Main half of a robot's elbow gearbox and root of its telescopic forearm; 100 a year, outdoors. Datum: elbow axis at mid-plane, u along the forearm, v up, z right.

- Shaft bearing 20x42x12 at z -20 to -8. A seal runs on the left face, z -22. A cover closes z 19.
- Worm wheel, 73 mm across. Its read head screws on at radius 31.
- Worm carrier, 38 mm square, u -40 to 36, v 46. On its left face, z -19: 5 mm pins, 3 mm proud, at u ±24, v 31.5 and 60.5 (worst 1.0 kN); M3 threads at u ±17, v 31 and 61.
- Gearmotor: 36 mm gearhead to u 80, then a 26 mm motor to u 137.
- Fixed tube 48x44, wall 3, from u 138, centred on v 46, joined by M5 screws at u 151.5. A 3 mm strap on top, v 70, ties it to the block with M5 screws at u 112 and 151.5, z ±10.
- Lead screw on v 46: two 22 mm bearings ending at u 167, 36 mm gear from u 138.5, driven by a 41 mm gear that reaches in from the left to z -16. A moving tube, 34x30 inside, passes over the bearings.
- Wiring box on the left: window near u 112, M3 screws at u 128.

One block should hold the wheel's bearing, the worm and the lead screw, because their alignment decides how the joint runs. I mill it from 6061-T6, open on the right so that the gearing drops in.

The outline is a 104 mm drum with a 48 mm deep beam leaving near its top, blended with 18 mm radii. The left wall is 3 mm thick, as deep as the carrier's pins stand proud. The worst pin presses on it with 1000 / (5 × 3) = 67 MPa. The bearing sits in a 50 mm boss with a 4 mm wall.

At the front a 41.6 × 37.6 mm spigot enters the fixed tube by 19 mm, with 0.2 mm of play a side, and takes M5 threads above and below. Beyond it a 33 × 29 mm boss holds most of the screw's bearings, and clears the moving tube by 0.5 mm all round. Spigot and bearing seat are cut with the block on end.

The model, in FreeCAD:

```python
"""Elbow housing."""

import FreeCAD as App
import Part
from FreeCAD import Vector
from math import acos, atan2, cos, degrees, dist, radians, sin, sqrt

CLEARANCE = {2: 2.4, 3: 3.4, 4: 4.5, 5: 5.5, 6: 6.6, 8: 9}
PITCH = {2: 0.4, 3: 0.5, 4: 0.7, 5: 0.8, 6: 1, 8: 1.25}
LEAD_IN = 0.5
CARRIER = 19
CARRIER_SCREWS = [(u, v) for u in (-17, 17) for v in (-15, 15)]
CARRIER_DOWELS = [(u, v) for u in (-24, 24) for v in (-14.5, 14.5)]
DOWEL_SLIP = 5.02
SMALL_WHEEL = dict(teeth=25, half=7.5, boss=8, hub=27, flats=21, centres=46, head=31, floor=-19)
POCKET_R = 6.5
DRUM_R = 52
COVER_T = 3
BEAM_HALF = 22
BEAM_LOW = 22
BEAM_TOP = 70
BEAM_V = 46
OUTER_TUBE = (138, 450)
OUTER_WALL = 3
SPIGOT_END, SPIGOT_PLAY, SCREW_SEAT, RETAINER_SCREWS = 157, 0.2, 167, [(BEAM_V + v, z) for v in (-12, 12) for z in (-10, 10)]
SCREW_GEAR = 138.5
SPLICE_SCREWS = [(u, z) for u in (112, 151.5) for z in (-10, 10)]
BOX_SCREWS = [(128, 37), (128, 55), (256, BEAM_V), (270, BEAM_V)]
FLAT = App.Rotation()
ALONG_X = App.Rotation(Vector(1, 1, 1), 120)  # x, y, z become y, z, x


def polar(r, angle, centre=(0, 0)):
    return (centre[0] + r * cos(radians(angle)), centre[1] + r * sin(radians(angle)))


def shifted(points, by):
    return [(x + by[0], y + by[1]) for x, y in points]


def on(side, level, points=((0, 0),)):
    """Places on the face that looks toward side ("+Z", "-X", ...); points give the other two coordinates."""
    axis, normal = "XYZ".index(side[1]), [0, 0, 0]
    normal[axis] = 1 if side[0] == "+" else -1
    return [(Vector(*p[:axis], level, *p[axis:]), Vector(*normal)) for p in points]


def holes(places, d, depth):
    return [Part.makeCylinder(d / 2, depth, point, -normal) for point, normal in places]


def sunk(places, d, mouth):
    return [Part.makeCone(mouth / 2, d / 2, (mouth - d) / 2, point, -normal) for point, normal in places]


def countersunk(places, m, depth):
    """For ISO 10642 heads."""
    return holes(places, CLEARANCE[m], depth) + sunk(places, CLEARANCE[m], 2.24 * m)


def tapped(places, m, depth):
    """A blind thread, drilled two pitches deeper."""
    return holes(places, m, depth) + holes(places, round(m - PITCH[m], 1), depth + 2 * PITCH[m])


def seat(places, d, depth):
    """An H7 bore with its lead-in."""
    return holes(places, d, depth) + sunk(places, d, d + 2 * LEAD_IN)


def slab(outline, z, turn=FLAT):
    """Extrudes an outline between two levels of a plane."""
    solid = outline.extrude(Vector(0, 0, z[1] - z[0]))
    solid.Placement = App.Placement(turn.multVec(Vector(0, 0, z[0])), turn)
    return solid


def line(a, b):
    return Part.LineSegment(Vector(*a, 0), Vector(*b, 0)).toShape()


def arc(a, b, c):
    return Part.Arc(Vector(*a, 0), Vector(*b, 0), Vector(*c, 0)).toShape()


def tangents(circles):
    """The outward direction of the straight run from each circle (x, y, r) to the next, anticlockwise."""
    return [degrees(atan2(b[1] - a[1], b[0] - a[0]) - acos((a[2] - b[2]) / dist(a[:2], b[:2]))) for a, b in zip(circles, circles[1:] + circles[:1])]


def wrap(circles):
    """The outline of a band drawn tight round circles."""
    ways, edges = tangents(circles), []
    for k, (a, b) in enumerate(zip(circles, circles[1:] + circles[:1])):
        turn = (ways[k] - ways[k - 1]) % 360
        edges.append(arc(*(polar(a[2], ways[k - 1] + turn * f, a) for f in (0, 0.5, 1))))
        edges.append(line(polar(a[2], ways[k], a), polar(b[2], ways[k], b)))
    return Part.Face(Part.Wire(edges))


def rect(x, y, r=0):
    corners = [(x[0] + r, y[0] + r), (x[1] - r, y[0] + r), (x[1] - r, y[1] - r), (x[0] + r, y[1] - r)]
    if r:
        return wrap([(*corner, r) for corner in corners])
    return Part.Face(Part.makePolygon([Vector(*corner, 0) for corner in corners + corners[:1]]))


def panel(w, h, r=0, at=(0, 0)):
    return rect((at[0] - w / 2, at[0] + w / 2), (at[1] - h / 2, at[1] + h / 2), r)


def head_screws(wheel, angle):
    turn = App.Rotation(Vector(0, 0, 1), angle)
    points = [turn.multVec(Vector(wheel["head"], v, 0)) for v in (-6.5, 6.5)]
    return [(p.x, p.y) for p in points]


def carrier_pocket(middle):
    return (middle - CARRIER - 0.1, middle + CARRIER + 0.1)


def carrier_dowels(wheel, above=1):
    return [(u, above * (wheel["centres"] + v)) for u, v in CARRIER_DOWELS]


HEAD_ANGLE = dict(turret=-30, shoulder=150, elbow=-25, wrist=215)
BEAM_CARRIER_SCREWS = shifted(CARRIER_SCREWS, (0, BEAM_V))
ELBOW_COVER_SCREWS = [*(polar(45.5, angle) for angle in (165, 215, 270, 325)), (128, 27), (128, 65)]
BEAM_POCKET = carrier_pocket(BEAM_V)


def elbow_outline(end):
    r = 18
    corner = (-DRUM_R + r, BEAM_TOP - r)
    # the inner fillet touches both the drum and the underside of the beam
    inner = (sqrt((DRUM_R + r) ** 2 - (BEAM_LOW - r) ** 2), BEAM_LOW - r)
    angle = degrees(atan2(inner[1], inner[0]))
    touch = polar(DRUM_R, angle)
    return Part.Face(Part.Wire([
        line((end, BEAM_LOW), (end, BEAM_TOP)),
        line((end, BEAM_TOP), (corner[0], BEAM_TOP)),
        arc((corner[0], BEAM_TOP), polar(r, 135, corner), (-DRUM_R, corner[1])),
        line((-DRUM_R, corner[1]), (-DRUM_R, 0)),
        arc((-DRUM_R, 0), (0, -DRUM_R), touch),
        arc(touch, polar(r, (270 + angle) / 2, inner), (inner[0], BEAM_LOW)),
        line((inner[0], BEAM_LOW), (end, BEAM_LOW)),
    ]))


def screw_boss():
    """The lead screw's bearings stand inside the tail of the inner tube."""
    return panel(33, 29, 2, (BEAM_V, 0))


back, start, wall = -BEAM_HALF, OUTER_TUBE[0], OUTER_WALL + SPIGOT_PLAY
part = slab(elbow_outline(start), (back, CARRIER))
part = part.fuse(slab(rect((BEAM_LOW + wall, BEAM_TOP - wall), (wall - BEAM_HALF, BEAM_HALF - wall), 1), (start, SPIGOT_END), ALONG_X))
part = part.fuse(slab(screw_boss(), (SPIGOT_END, SCREW_SEAT), ALONG_X))

wire_way = wrap([(24, 18, POCKET_R), (54, 34, POCKET_R)])
gear_room = [panel(30, 28, 0, (125, BEAM_V)), panel(12.5, 37, 4.2, (SCREW_GEAR + 1.75, BEAM_V)), panel(12, 19, 4.2, (SCREW_GEAR + 5.5, BEAM_V))]
pockets = [rect((-46.5, 122), BEAM_POCKET, POCKET_R), wire_way, *gear_room]
room = Part.makeCylinder(39, 2 * CARRIER, Vector(0, 0, -CARRIER))
room = room.multiFuse([slab(outline, (-CARRIER, CARRIER)) for outline in pockets]).removeSplitter()
part = part.cut(room)
part = part.fuse(Part.makeCylinder(25, CARRIER - 8, Vector(0, 0, -CARRIER))).removeSplitter()

cuts = [
    *seat(on("+Z", -8), 42, 12),  # 6004
    *holes(on("-Z", back), 36, 2),
    slab(rect((105, 120), (29, 54), POCKET_R), (back, -CARRIER)),
    *seat(on("+X", SCREW_SEAT, [(BEAM_V, 0)]), 22, 14),  # two 608
    *holes(on("+X", SCREW_SEAT, [(BEAM_V, 0)]), 16, 20),
    *tapped(on("+X", SCREW_SEAT, RETAINER_SCREWS), 3, 7),
    *tapped(on("+Y", BEAM_TOP - wall, SPLICE_SCREWS[2:]) + on("-Y", BEAM_LOW + wall, SPLICE_SCREWS[2:]), 5, 8.5),
    *holes(on("+Y", BEAM_TOP, SPLICE_SCREWS[:2]), 5, 5),
    *countersunk(on("-Z", back, BEAM_CARRIER_SCREWS + head_screws(SMALL_WHEEL, HEAD_ANGLE["elbow"])), 3, COVER_T),
    *holes(on("-Z", back, carrier_dowels(SMALL_WHEEL)), DOWEL_SLIP, COVER_T),
    *tapped(on("+Z", CARRIER, ELBOW_COVER_SCREWS), 3, 7),
    *holes(on("-Z", back, BOX_SCREWS[:2]), 3, COVER_T),
]
for tool in cuts:
    part = part.cut(tool)

result = part.removeSplitter()
Part.show(result)
```
